A flying robot is trimmed by sliding its battery along a carbon rod. Two identical clips, one at each end of the pack, face each other and hold it in place; a strap round pack and rod, 16 mm wide, pulls it down between them.

Requirements:
- Rod: 3 mm square, parallel to the pack and under its middle.
- Pack: 30 wide, 58 long, 12 high, 32 g, with its underside 3.5 mm above the rod's centre. It may swell slightly with age.
- The clips must move 30 mm either way along the rod, be fixed again with a small hand tool, and leave the rod unmarked.
- A sideways landing knock on the pack, 20 N, is shared by the two clips.
- 20 clips a year.

Trim calls for a grip that can be released, so the clip has a slit eye on the rod. The eye is a 3.2 mm square hole, and below it hang two jaws with a 1.4 mm slit between them. An M2 screw through the jaws draws them shut; the square hole also stops the clip from turning.

Above the eye is a tray 10 mm long, with side walls 5 mm high and an end tab 9 mm wide. They stand 0.5 mm off the pack, and the top is open, so a swollen cell isn't squeezed. The walls are 1.2 mm thick. If one wall took its clip's 10 N at the top, the stress would be 10 × 5 / 2.4 = 21 MPa, which PA12 bears.

Powder printing suits twenty a year. The clip is printed with the rod's direction upright, so the jaws bend within the layers and not across them.

The part in CadQuery (millimetres):

```python
"""Battery clip. Cradles one end of the battery; a screw draws its slit eye shut on the keel rod."""

import cadquery as cq

GLUE_GAP = 0.1
LEAD_IN = 0.3
M2_CLEAR = 2.2
KEEL = 3
SQUARE_GAP, SQUARE_WALL = 0.3, 1.2
BATTERY = (30, 58, 12)
BATTERY_PLAY = 0.5
CLIP_L, CLIP_WALL, CLIP_SIDE, CLIP_TAB, CLIP_JAW, CLIP_SLIT, CLIP_SCREW_Z = 10, 1.2, 5, 9, 7.5, 1.4, -4.6
BATTERY_Z = KEEL / 2 + 2


def square_hole(rod, length):
    """The hole for a square tube through a sleeve of that length, with its lead-ins."""
    width = rod + SQUARE_GAP
    hole = cq.Workplane("XY").box(width, length, width)
    for way in (-1, 1):
        lead_in = (
            cq.Workplane("XZ", origin=(0, way * (length / 2 - LEAD_IN), 0))
            .rect(width, width)
            .workplane(offset=-way * LEAD_IN)
            .rect(width + 2 * LEAD_IN, width + 2 * LEAD_IN)
            .loft()
        )
        hole = hole.union(lead_in)
    return hole


CLIP_WIDTH = KEEL + SQUARE_GAP + 2 * SQUARE_WALL

half, top = BATTERY[0] / 2 + BATTERY_PLAY, BATTERY_Z + CLIP_SIDE
side = [(0, BATTERY_Z), (half, BATTERY_Z), (half, top - 2 * LEAD_IN), (half + LEAD_IN, top), (half + CLIP_WALL, top), (half + CLIP_WALL, BATTERY_Z - CLIP_WALL),
        (CLIP_WIDTH / 2, BATTERY_Z - CLIP_WALL - 0.6), (CLIP_WIDTH / 2, -CLIP_JAW), (0, -CLIP_JAW)]

slit = cq.Workplane("XY").box(CLIP_SLIT, CLIP_L, CLIP_JAW).translate((0, 0, -CLIP_JAW / 2))
tab = (
    cq.Workplane("XY")
    .box(CLIP_TAB, CLIP_WALL, CLIP_SIDE, centered=(True, False, False))
    .translate((0, -CLIP_L / 2, BATTERY_Z))
)
screw_hole = (
    cq.Workplane("YZ", origin=(-CLIP_WIDTH / 2, 0, CLIP_SCREW_Z))
    .circle(M2_CLEAR / 2)
    .extrude(CLIP_WIDTH)
)

clip = (
    cq.Workplane("XZ")
    .polyline(side)
    .mirrorY()
    .extrude(CLIP_L / 2, both=True)
    .cut(slit)
    .union(tab)
    .cut(square_hole(KEEL - GLUE_GAP, CLIP_L))
    .cut(screw_hole)
)

result = clip
```
